A slender shaft in a robot's forearm is driven through one of these at its rear and drives the wrist through another at its front, with up to 14.3 N·m at 4100 rpm; it must slide apart for service and float a little endways. Count from the end of the keyed shaft: that shaft is 19 mm thick for at least 30 mm back, with a key 6 mm wide standing 2.5 mm proud and ending 4 mm short of its end, and the slender shaft begins 1 mm beyond, with a spline of 21 teeth (module 0.8, 20° flanks, 18.2 mm over the tips) 14 mm long, a neck 9 mm long and then a shoulder. Both turn inside a tube of 32 mm bore that has a speed of its own, and 600 couplings are needed a year.

The tube allows little: 30 mm outside leaves 1 mm all round. One end is bored to 19 mm for 29 mm and seats on the keyed shaft's end. The rest is bored to 15.5 mm and broached for the spline.

The whole is 52.5 mm long and ends 0.5 mm before the slender shaft's shoulder. That gap is the shaft's float. The splined part covers all 14 mm of teeth.

The keyway is broached from end to end, because a broach can't stop at the step. It takes a little of the spline with it, which 14.3 N·m can spare, and leaves 2.3 mm of wall at its corners. An M5 set screw a quarter turn away holds the coupling on its keyed shaft, so that only the spline slides.

C45 bar is strong enough unhardened, and it can be bored, keywayed and tapped with ordinary tools. Only the spline's broach is made to order, because its 20° flanks and deep teeth aren't those of DIN 5480. The spline is packed with grease.

The model, in CadQuery:

```python
"""J6 coupling. z = 0 is the mouth of the 19 mm bore; the keyed shaft ends at z = 29, and the slender shaft lies beyond it."""

import math
import cadquery as cq

CHAMFER = 0.5  # lead-in on every seat and turned edge
END_PLAY = 0.5  # at each end of what floats on a spline
J6_COUPLING_D = 30
J6_COUPLING_KEYED = 29

SPLINE_MODULE, SPLINE_PLAY = 0.8, 0.04  # the hub's gaps are wider by so many modules; the teeth have 20 degree flanks and are deeper than those of DIN 5480, whose broaches don't fit
J6_SPLINE_TEETH, J6_SPLINE_BORE = 21, 15.5
J6_SPLINE_REACH = 14 + 9  # its length, and the neck behind it in which the hob runs out
WRIST_MOTOR_SHAFT = 19
KEY_WIDTH, KEY_HEIGHT, KEY_DEPTH = 6, 6, 3.5  # DIN 6885: width, height, depth of the seat
SET_SCREW_D, SET_SCREW_Z = 5, 15


def polar(r, angle):
    return r * math.cos(math.radians(angle)), r * math.sin(math.radians(angle))


HOB_TIP = 0.38  # in modules


def toothed(module, teeth, backlash):
    """The outline of a 20 degree involute gear with a hobbed root; a tooth lies on +x."""
    angle, pitch = math.radians(20), module * teeth / 2
    base, tip, corner = pitch * math.cos(angle), pitch + 1.02 * module, HOB_TIP * module
    half = (math.pi / 2 - backlash) * module / 2
    sink = 1.25 * module - corner
    shift = half + sink * math.tan(angle) + corner / math.cos(angle)
    flank = []
    for k in (0, 0.75, 1):
        lean = (math.pi / 2 - angle) * k
        x, y = sink * math.tan(lean) + corner * math.sin(lean), pitch - sink - corner * math.cos(lean)
        flank.append((math.hypot(x, y), (shift + sink * math.tan(lean)) / pitch - math.atan2(x, y)))
    start = flank[-1][0]
    for k in (0.45, 1):
        r = start + (tip - start) * k
        pressure = math.acos(base / r)
        flank.append((r, half / pitch + math.tan(angle) - angle - math.tan(pressure) + pressure))
    outline, step = cq.Workplane("XY"), 360 / teeth
    for k in range(teeth):
        rising = [polar(r, k * step - math.degrees(a)) for r, a in flank]
        falling = [polar(r, k * step + math.degrees(a)) for r, a in reversed(flank)]
        points = [*rising, polar(tip, k * step), *falling]
        outline = outline.lineTo(*points[0]) if k else outline.moveTo(*points[0])
        for n in range(0, 10, 2):
            outline = outline.threePointArc(points[n + 1], points[n + 2])
    return outline.close()


J6_COUPLING_L = J6_COUPLING_KEYED + J6_SPLINE_REACH + 1 - END_PLAY

outer, seat, bore = J6_COUPLING_D / 2, WRIST_MOTOR_SHAFT / 2, J6_SPLINE_BORE / 2
section = [
    (outer - CHAMFER, 0),
    (outer, CHAMFER),
    (outer, J6_COUPLING_L - CHAMFER),
    (outer - CHAMFER, J6_COUPLING_L),
    (bore + CHAMFER, J6_COUPLING_L),
    (bore, J6_COUPLING_L - CHAMFER),
    (bore, J6_COUPLING_KEYED + CHAMFER),
    (bore + CHAMFER, J6_COUPLING_KEYED),
    (seat, J6_COUPLING_KEYED),
    (seat, CHAMFER),
    (seat + CHAMFER, 0),
]
body = cq.Workplane("XZ").polyline(section).close().revolve(360, (0, 0, 0), (0, 1, 0))

broach = toothed(SPLINE_MODULE, J6_SPLINE_TEETH, -SPLINE_PLAY).extrude(J6_COUPLING_L)

keyway_top = seat - KEY_DEPTH + KEY_HEIGHT + 0.3
keyway = cq.Workplane("XY").box(keyway_top, KEY_WIDTH, J6_COUPLING_L, centered=(False, True, False))

# A tapped hole through the hub, a quarter turn from its keyway, drawn at its major diameter.
wall = (J6_COUPLING_D - WRIST_MOTOR_SHAFT) / 2 + 1.5
set_screw = cq.Workplane("XZ", origin=(0, outer, SET_SCREW_Z)).circle(SET_SCREW_D / 2).extrude(wall)

result = body.cut(broach).cut(keyway).cut(set_screw)
```
